The tilting camera of a duct robot hangs on one 8 mm trunnion, and this block carries both the trunnion's bush (10 mm outside, 8 mm long) and the servo that turns it. Taking the tilt axis as datum, the hull offers a flat seat 7.5 mm below it, in a recess that runs from 20 mm ahead to 33 mm behind, with M3 threads 15 mm ahead and 28 mm behind; the servo's ears lie against the face away from the camera, with M2 screws 8.5 mm ahead and 21 mm behind, level with the axis. The deck's foam gasket must bear on the top, 6.5 mm above the axis and flush with the hull, and a foam strip squeezed to 1 mm seals each end against dust. The servo can push with 0.28 N m, and 200 blocks are needed a year.

Squeezed foam at both ends leaves 51 mm of length, seat and gasket set the height at 14 mm, and a thickness of 8 mm holds the bush. I mill the block from 6061. The outline, the bush's bore and the servo's threads are cut in one set-up, so that the servo's shaft and the trunnion share an axis.

The servo's M2 threads go straight into the block. At 0.28 N m over their 29.5 mm spacing they carry under 10 N each, so nuts aren't needed.

Two M3 screws come down from above, so the whole camera unit can be built on the bench and then dropped in. Their heads sink into counterbores 4 mm deep and stay below the gasket. The tight places are the 1 mm of metal beside each counterbore and the 1.5 mm above the bush.

The model, in FreeCAD:

```python
"""Tilt block, drawn where it lies in the robot: the tilt axis runs along y through x = -94, z = 87.5. Ahead is -x, up is +z, and the camera is on the -y side."""

import FreeCAD as App
import Part
from FreeCAD import Vector

CLEAR = {1.6: 1.8, 2: 2.4, 2.5: 2.9, 3: 3.4, 4: 4.5}
COUNTERBORE = {2.5: 5, 3: 6}
LEAD_IN = 0.3
GASKET_ROOM = 1
DECK_TOP, DECK_STEP, DECK_T = 100, 2.5, 2.5
NOTCH_HALF = 29
RIM_Z = DECK_TOP - DECK_STEP - DECK_T
HULL_TOP = RIM_Z - GASKET_ROOM
TILT_X = -94
TILT_Z = 87.5
TILT_BUSH = (10, 15, 8)
BLOCK_X, BLOCK_T, BLOCK_Z, BLOCK_SCREW_X, BLOCK_SCREW_SEAT = (-113, -62), 8, 80, (-109, -66), 4  # its top is level with the hull's, and foam seals its ends
SERVO_EARS = (-8.5, 21)
RIGHT = Vector(0, 1, 0)
DOWN = Vector(0, 0, -1)


def hole(d, depth, at, way):
    return Part.makeCylinder(d / 2, depth, at, way)


def seat(d, depth, at, way):
    """A fitting bore with its lead-in."""
    return hole(d, depth, at, way).fuse(Part.makeCone(d / 2 + LEAD_IN, d / 2, LEAD_IN, at, way))


def counterbored(d, head_depth, depth, at, way):
    return hole(CLEAR[d], depth, at, way).fuse(hole(COUNTERBORE[d], head_depth, at, way))


block = Part.makeBox(BLOCK_X[1] - BLOCK_X[0], BLOCK_T, HULL_TOP - BLOCK_Z, Vector(BLOCK_X[0], NOTCH_HALF, BLOCK_Z))
block = block.cut(seat(TILT_BUSH[0], BLOCK_T, Vector(TILT_X, NOTCH_HALF, TILT_Z), RIGHT))
for x in SERVO_EARS:
    block = block.cut(hole(2, BLOCK_T, Vector(TILT_X + x, NOTCH_HALF, TILT_Z), RIGHT))
for x in BLOCK_SCREW_X:
    at = Vector(x, NOTCH_HALF + BLOCK_T / 2, HULL_TOP)
    block = block.cut(counterbored(3, BLOCK_SCREW_SEAT, HULL_TOP - BLOCK_Z, at, DOWN))

result = block.removeSplitter()
Part.show(result)
```
